- One of four supports that carry a spray tank on two level crossbars.
- Datum: the axis of the crossbar, a tube of 19.05 mm along x. y points away from the tank's centre, z up.
- The tank's flat floor lies at z 14.
- Under it, at y -28.5, hangs a boss 16 mm across with its face at z 4. It holds an M4 thread 6 mm long, opening downward.
- The tank is soft polyethylene and must not be dented.
- Load: 59 N down in a hard landing. In a bump the tank must not lift off.
- The tank comes out from time to time; the support stays on its bar.
- Spray, rinse water, sun.
- 60 a year.

The top is there for the weight, the shelf for the hold-down. The floor rests on a flat top 39.5 mm long and 11 mm wide. At 59 N that is 0.14 MPa, which won't mark polyethylene. The boss takes the screw that keeps the tank from lifting. Its face meets the shelf just as the floor meets the top, so it can take some of the weight too. Even all 59 N there does no harm: on the 125 mm² or so where they touch it is 0.5 MPa, and 8 mm out from the shelf's root it bends the nylon to 59 x 8 / (11 x 4.5² / 6) = 13 MPa, where sintered PA12 bears over 40.

The top ends 3 mm short of the boss. A shelf then reaches under it, 4.5 mm thick, so an M4 x 10 screw has 5.5 mm in the thread. The screw is driven from below. With all four out the tank is loose, but the aircraft's body is only 4 mm above it and the boss reaches 10 mm down. So the landing gear, crossbars and tank together, is unbolted from the arms first, and then the tank lifts off.

The bar passes through a bonded bore with 4.3 mm of nylon above it and 6.3 mm below. The bond also keeps the support from turning on the round tube.

The outline is one flat profile with a constant width. Sintered PA12 gives it at 60 a year without a tool, and doesn't corrode in spray.

The part in FreeCAD (millimetres):

```python
"""Tank cradle. On the brace along x; the tank's floor lies on its top, and its shelf points inward (-y) under a boss."""

import math
import FreeCAD as App
import Part
from FreeCAD import Vector

BOND = 0.3  # play on the diameter of a bonded seat in sintered nylon
LEAD = 0.5  # lead-in chamfer
CLEAR = {3: 3.4, 4: 4.5, 6: 6.6}
BRACE_D = 19.05
ARM_ANGLE = 35
LEG_AT = 238
UPPER_BRACE_Z = 382
TANK_FOOT = 396
BOSS_AT = (88, 108)
BOSS_D = 16
BOSS_H = 10
CRADLE_W, CRADLE_SHELF = 11, 4.5


def sin(angle):
    return math.sin(math.radians(angle))


LEG_Y = LEG_AT * sin(ARM_ANGLE)


def bore(shape, d, mouth, end, through=False):
    """A hole with a lead-in at its mouth, and at its far end too if it goes through."""
    way = end - mouth
    shape = shape.cut(Part.makeCylinder(d / 2, way.Length, mouth, way))
    for a, b in ((mouth, end), (end, mouth))[:1 + through]:
        shape = shape.cut(Part.makeCone(d / 2 + LEAD, d / 2, LEAD, a, b - a))
    return shape


def holes(shape, d, spots, z0, z1):
    for x, y in spots:
        shape = shape.cut(Part.makeCylinder(d / 2, abs(z1 - z0), Vector(x, y, min(z0, z1))))
    return shape


top, reach = TANK_FOOT - UPPER_BRACE_Z, LEG_Y - BOSS_AT[1]
shelf = top - BOSS_H

side = [(22, top), (-reach + BOSS_D / 2 + 3, top), (-reach + BOSS_D / 2 + 3, shelf), (-reach - 7, shelf), (-reach - 7, shelf - CRADLE_SHELF),
        (-reach + 8, shelf - CRADLE_SHELF), (-8, -16), (19, -16)]
outline = Part.makePolygon([Vector(-CRADLE_W / 2, y, z) for y, z in side + side[:1]])
cradle = Part.Face(outline).extrude(Vector(CRADLE_W, 0, 0))

# the two bottom edges along x
bottom = [e for e in cradle.Edges if abs(e.CenterOfMass.x) < 0.01 and e.CenterOfMass.z < -15.99]
cradle = cradle.makeFillet(5, bottom)

cradle = bore(cradle, BRACE_D + BOND, Vector(-CRADLE_W / 2, 0, 0), Vector(CRADLE_W / 2, 0, 0), through=True)
cradle = holes(cradle, CLEAR[4], [(0, -reach)], shelf - CRADLE_SHELF, shelf)

result = cradle
Part.show(result)
```
